The rear panel of a machine cabinet must lift off without unwiring anything. So the main switch and a 120 mm fan behind it need a carrier on the frame.

Places are heights above the floor, and distances left of the cabinet's middle seen from behind.

- Frame: a 40 mm deep top rail, from 645 to 685 mm, flush with the panel's outer face. Welding is allowed on its inner face.
- Panel: 1.5 mm sheet with its top at 643 mm, where a flange turns 15 mm inward. It has a 52 mm square opening round the switch's front plate.
- Main switch: at 410 left, 602 high; 10 mm shaft, four M4 screws on a 36 mm square, front plate 48 mm square.
- Fan: at 250 left, 560 high; four M4 press-in studs on a 105 mm square, 116 mm air passage.
- A hand may push the switch with 100 N.

The carrier has to start behind the rail and end just behind the panel, yet pass below the panel's flange. One strip of 3 mm S235, laser-cut and folded twice, does that. It laps the rail's inner face, steps outward at 638 mm, 3.5 mm below the flange, and drops to 490 mm. Its face lies 2 mm behind the panel's outer face, so the panel comes straight off.

It is 265 mm wide, about 10 mm more than switch and fan need at either end. A push of 100 N pries the lap off the rail, so its lever counts from the weld along the lap's top edge, at 675 mm: 73 mm, or 7.3 N m. The switch sits 35 mm from the strip's end, so the push spreads over some 35 + 73 = 108 mm of the width: 108 × 3² / 6 = 162 mm³, or 45 MPa, a fifth of S235's yield strength.

The switch's four screw holes keep it from turning with its handle. The fan's stud holes are reamed to 4 mm, because press-in studs need a true hole.

The model, in CadQuery:

```python
"""Switch bracket, lying on its back: x runs right from the cabinet's middle seen from behind, y up from the floor, z out of the cabinet from the bracket's face."""

import cadquery as cq

CLEAR = {3: 3.4, 4: 4.5, 5: 5.5, 6: 6.6, 8: 9}
FRAME_TOP = 685
RAIL = 40
FASCIA_T = 3
FASCIA_SUNK = 2
FASCIA_LAP = 10
FASCIA_TOP = 638
SWITCH_BRACKET = (-445, -180, 490)
FAN_HOLES = 105
CABINET_FAN = (-250, 560)
MAIN_SWITCH = (-410, 602)
SWITCH_HOLES = 36
SWITCH_SHAFT = 10


def hanger(start, end, low):
    """Steps out from the inner face of a top rail, under the panel's flange; from the floor under its face."""
    back = FASCIA_SUNK - RAIL
    top = FRAME_TOP - FASCIA_LAP
    t = FASCIA_T

    def bend(y, z):
        return cq.selectors.NearestToPointSelector(((start + end) / 2, y, z))

    return (
        cq.Workplane("YZ")
        .workplane(offset=start)
        .polyline([
            (top, back),
            (FASCIA_TOP, back),
            (FASCIA_TOP, 0),
            (low, 0),
            (low, -t),
            (FASCIA_TOP - t, -t),
            (FASCIA_TOP - t, back - t),
            (top, back - t),
        ])
        .close()
        .extrude(end - start)
        .edges(bend(FASCIA_TOP, back) + bend(FASCIA_TOP - t, -t))
        .fillet(t)
        .edges(bend(FASCIA_TOP, 0) + bend(FASCIA_TOP - t, back - t))
        .fillet(2 * t)
    )


result = (
    hanger(*SWITCH_BRACKET)
    .copyWorkplane(cq.Workplane("XY", origin=(*MAIN_SWITCH, 0)))
    .pushPoints([(0, 0)])
    .hole(SWITCH_SHAFT + 1, FASCIA_T)
    .rarray(SWITCH_HOLES, SWITCH_HOLES, 2, 2)
    .hole(CLEAR[4], FASCIA_T)
    .copyWorkplane(cq.Workplane("XY", origin=(*CABINET_FAN, 0)))
    .pushPoints([(0, 0)])
    .hole(116, FASCIA_T)
    .rarray(FAN_HOLES, FAN_HOLES, 2, 2)
    .hole(4, FASCIA_T)
)
```
